A servo's final gear carries the user's horn, which needs a 20-tooth spline 4.6 mm across and a 2 mm tapping screw, and it delivers 0.158 N m stalled at 4.8 V and 0.197 N m at 6 V, while taking 16 N sideways at its tip and a 50 N push. From its lowest face, it is joined for good to a 1.2 mm steel stem whose knurled 1.3 mm foot lies between 0.5 and 3.7 mm; a greased 8-tooth PBT-GF30 pinion (module 0.35 mm, 20°, shifted 0.4, axis 6.0 mm away) drives it 3.25:1 between -0.25 and 4.1 mm; and a fixed 4.9 mm bore guides it from 4.2 to 6.1 mm, beyond which the horn has 2.9 mm. A loose gear lies below at -0.08 mm, the room is 10.0 mm across, and 200,000 are needed yearly.

Wheel, bearing journal and spline are one moulding, shot round the stem's knurled foot, so the torque crosses no joint. The wheel has 26 teeth over a 4.0 mm face. At 4.8 V the tooth load is 158 / 4.59 = 34 N, and the root's peak stress is estimated at 100 to 110 MPa; at 6 V both are a quarter higher. There the root sees 125 to 138 MPa. Damp PA6-GF30 stands about 110, which would fall 12 to 20 % short of the 0.197 N m. The moulding is therefore a partly aromatic nylon with 50 % glass, PA66+PA6I/X-GF50, which stands over 200 damp: 200 / 138 = 1.4 times the highest estimate. So much glass wears what it rubs on, so the mould's inserts are hardened and the journal is greased like the teeth. The peak is only an estimate, so the wheel must still pass a stall test at 6 V. Until then the limit is 0.75 A, the motor's stall current at 4.8 V, which holds the torque to 0.158 N m.

The journal is 4.8 mm, with 0.1 mm of play. A shoulder 6.0 mm across and 0.1 mm high meets the fixed face. The horn screw's pilot is 1.7 mm across and 4.5 mm deep, which leaves 0.8 mm above the stem.

A ring cored from below leaves a 1.3 mm web and avoids a thick section. Three gates stand on the hub's end, so the flows join there and no weld line crosses a tooth root. That end is sunk 0.3 mm round a small collar, which keeps the gate pips off the loose gear.

The model, in FreeCAD:

```python
"""Output gear. Wheel, thrust shoulder, journal and spline in one, moulded in PA66+PA6I/X-GF50 on the output pin; it has no stop lug. Origin: the wheel's underside."""

import math
import FreeCAD as App
import Part
from FreeCAD import Vector


class Mesh:
    def __init__(self, module, pinion, wheel, centres, shift, pinion_addendum, wheel_addendum, face):
        self.module = module
        self.pinion = pinion
        self.wheel = wheel
        self.centres = centres
        self.shift = shift
        self.pinion_addendum = pinion_addendum
        self.wheel_addendum = wheel_addendum
        self.face = face


FLOOR_R = 0.25  # where walls meet a floor or ceiling
DRAFT = 0.5
TOWER_TOP = 26.7
LEAD_IN = 0.15  # at the mouths of small holes
AXLE_CENTRES = 6.0
MESH_1 = Mesh(0.19, 9, 50, 5.6, 0.55, 0.85, 1.0, 0.7)  # motor pinion to first gear
MESH_2 = Mesh(0.2, 11, 49, AXLE_CENTRES, 0.7, 0.85, 1.15, 1.3)  # first to second gear
MESH_3 = Mesh(0.35, 8, 26, AXLE_CENTRES, 0.45, 0.9, 0.95, 1.7)  # second to third gear
MESH_4 = Mesh(0.35, 8, 26, AXLE_CENTRES, 0.4, 0.9, 0.9, 4.0)  # third gear to output
PRESSURE_ANGLE = 20
TIP_CLEARANCE = 0.2  # modules
WHEEL_ROOT_ROUND = 0.55  # modules from the root to where its round runs into the flank: a full round, which leaves no corner at the tooth's foot
BACKLASH = 0.1  # modules, shared by the two gears
WHEEL_GAPS = (0.35, 0.4, 0.25)  # between wheels that overlap, each more than their floats and tilts take up
GEAR_1_Z = 15.9
GEAR_2_Z = GEAR_1_Z + MESH_1.face + WHEEL_GAPS[0]
GEAR_3_Z = GEAR_2_Z + MESH_2.face + WHEEL_GAPS[1]
OUTPUT_Z = GEAR_3_Z + MESH_3.face + WHEEL_GAPS[2]
THRUST_H = 0.1  # shoulder on the output wheel
STACK_TOP = OUTPUT_Z + MESH_4.face + THRUST_H
RIM_W = 1.4  # under the tooth roots
GATE_DIMPLE = (1.0, 0.3)  # across and deep: it sinks the gate's pip where a wheel runs over another
PIN_D = 1.2
PIN_FOOT_D = 1.3  # the mean of the knurl, whose ridges are not drawn
PIN_CHAMFER = 0.1
OUTPUT_PIN_L = 11
OUTPUT_FOOT_L = 3.2
OUTPUT_PIN_TOP = 24.3
OUTPUT_HUB_D = 3.3  # the output is gated on its end
HUB_COLLAR_D = 2.0  # stops the second gear; round it the hub's end is sunk for the gates' pips
OUTPUT_WEB_T = 1.2
JOURNAL_D = 4.8
THRUST_D = 6.0
SPLINE_TOP = 29.6
SPLINE_D = 4.6
SPLINE_ROOT_D = 4.3
SPLINE_TEETH = 20
SPLINE_CHAMFER = 0.25
HORN_PILOT_D = 1.7
HORN_PILOT_DEEP = 4.5


def polar(radius, angle):
    return Vector(radius * math.cos(angle), radius * math.sin(angle), 0)


def wheel_shift(mesh):
    return mesh.centres / mesh.module - (mesh.pinion + mesh.wheel) / 2 - mesh.shift


def root_radius(mesh):
    return mesh.module * (mesh.wheel / 2 + wheel_shift(mesh) - mesh.pinion_addendum - TIP_CLEARANCE)


def spline(points):
    curve = Part.BSplineCurve()
    curve.interpolate(points)
    return curve.toShape()


def teeth(module, count, shift, addendum, mate_addendum, root_round, first):
    """An involute outline with round roots, with a tooth at `first` degrees."""
    alpha = math.radians(PRESSURE_ANGLE)
    base = module * count / 2 * math.cos(alpha)
    root = module * (count / 2 + shift - mate_addendum - TIP_CLEARANCE)
    tip = module * (count / 2 + shift + addendum)
    half = (math.pi / 2 + 2 * shift * math.tan(alpha) - BACKLASH / 2) / count + math.tan(alpha) - alpha
    start, end = (math.sqrt(max(r / base, 1) ** 2 - 1) for r in (root + root_round * module, tip))
    rolls = [start + (end - start) * f for f in (0, 0.4, 0.62, 0.82, 1)]
    flank = [(base * math.hypot(1, t), half - t + math.atan(t)) for t in rolls]
    (foot_r, foot), step = flank[0], 2 * math.pi / count
    edges = []
    for k in range(count):
        mid = math.radians(first) + k * step
        rise, fall = ([polar(r, mid + side * a) for r, a in flank] for side in (-1, 1))
        edges += [
            spline(rise),
            Part.Arc(rise[-1], polar(tip, mid), fall[-1]).toShape(),
            spline(fall[::-1]),
            Part.Arc(fall[0], polar(root, mid + step / 2), polar(foot_r, mid + step - foot)).toShape(),
        ]
    return Part.Face(Part.Wire(edges))


def wheel_teeth(mesh, toward):
    """A gap points toward the mating pinion."""
    return teeth(mesh.module, mesh.wheel, wheel_shift(mesh), mesh.wheel_addendum, mesh.pinion_addendum, WHEEL_ROOT_ROUND,
                 toward + 180 / mesh.wheel)


def mouth(d, lead_in):
    """The cone that opens a hole of diameter d in the face z = 0, the hole lying below."""
    return Part.makeCone(d / 2 - lead_in, d / 2 + lead_in, 2 * lead_in, Vector(0, 0, -2 * lead_in))


def drafted_ring(inner_d, outer_d, height, angle=DRAFT, end_r=0):
    """A ring raised by height from z = 0, its walls leaning in and its far edges rounded by end_r."""
    lean = height * math.tan(math.radians(angle))
    outer = Part.makeCone(outer_d / 2, outer_d / 2 - lean, height)
    inner = Part.makeCone(inner_d / 2, inner_d / 2 + lean, height)
    ring = outer.cut(inner)
    if end_r:
        ring = ring.makeFillet(end_r, [e for e in ring.Edges if e.CenterOfMass.z > height - 1e-4])
    return ring


def pin(length, foot):
    """A ground axle on a knurled foot. Origin: the foot's end."""
    axle = Part.makeCylinder(PIN_D / 2, length)
    axle = axle.fuse(Part.makeCylinder(PIN_FOOT_D / 2, foot)).removeSplitter()
    rims = [e for e in axle.Edges if e.CenterOfMass.z < 1e-4 or e.CenterOfMass.z > length - 1e-4]
    return axle.makeChamfer(PIN_CHAMFER, rims)


def make_output_pin():
    """Stem of the output and axle of the second gear; the output gear is moulded round its foot."""
    return pin(OUTPUT_PIN_L, OUTPUT_FOOT_L)


journal, top = TOWER_TOP - OUTPUT_Z, SPLINE_TOP - OUTPUT_Z
step = 2 * math.pi / SPLINE_TEETH
pitch_r = (SPLINE_D + SPLINE_ROOT_D) / 4

serrations = []  # round serrations
for k in range(SPLINE_TEETH):
    for at, d in ((k * step, SPLINE_D), ((k + 0.5) * step, SPLINE_ROOT_D)):
        serrations.append(Part.Arc(polar(pitch_r, at - step / 4), polar(d / 2, at), polar(pitch_r, at + step / 4)).toShape())
gear = Part.Face(Part.Wire(serrations)).extrude(Vector(0, 0, top - journal))
gear.translate(Vector(0, 0, journal))

# lead-in for the horn
corner = Vector(SPLINE_D / 2 - SPLINE_CHAMFER, 0, top)
lead_in = Part.Face(Part.makePolygon([
    corner,
    Vector(SPLINE_D / 2 + SPLINE_CHAMFER, 0, top - 2 * SPLINE_CHAMFER),
    Vector(SPLINE_D / 2 + SPLINE_CHAMFER, 0, top),
    corner,
]))
gear = gear.cut(lead_in.revolve(Vector(0, 0, 0), Vector(0, 0, 1), 360))

gear = gear.multiFuse([
    wheel_teeth(MESH_4, 0).extrude(Vector(0, 0, MESH_4.face)),
    Part.makeCylinder(THRUST_D / 2, STACK_TOP - OUTPUT_Z),
    Part.makeCylinder(JOURNAL_D / 2, journal),
]).removeSplitter()

coring = drafted_ring(OUTPUT_HUB_D, 2 * (root_radius(MESH_4) - RIM_W), MESH_4.face - OUTPUT_WEB_T, 2 * DRAFT, FLOOR_R)
gear = gear.cut(coring)
gear = gear.cut(drafted_ring(HUB_COLLAR_D, JOURNAL_D, GATE_DIMPLE[1], 2 * DRAFT))

output_pin = make_output_pin()
output_pin.rotate(Vector(0, 0, 0), Vector(1, 0, 0), 180)
output_pin.translate(Vector(0, 0, OUTPUT_PIN_TOP - OUTPUT_Z))
gear = gear.cut(output_pin)

gear = gear.cut(Part.makeCylinder(HORN_PILOT_D / 2, HORN_PILOT_DEEP, Vector(0, 0, top - HORN_PILOT_DEEP)))
horn_mouth = mouth(HORN_PILOT_D, 2 * LEAD_IN)
horn_mouth.translate(Vector(0, 0, top))
gear = gear.cut(horn_mouth)

result = gear.removeSplitter()
Part.show(result)
```
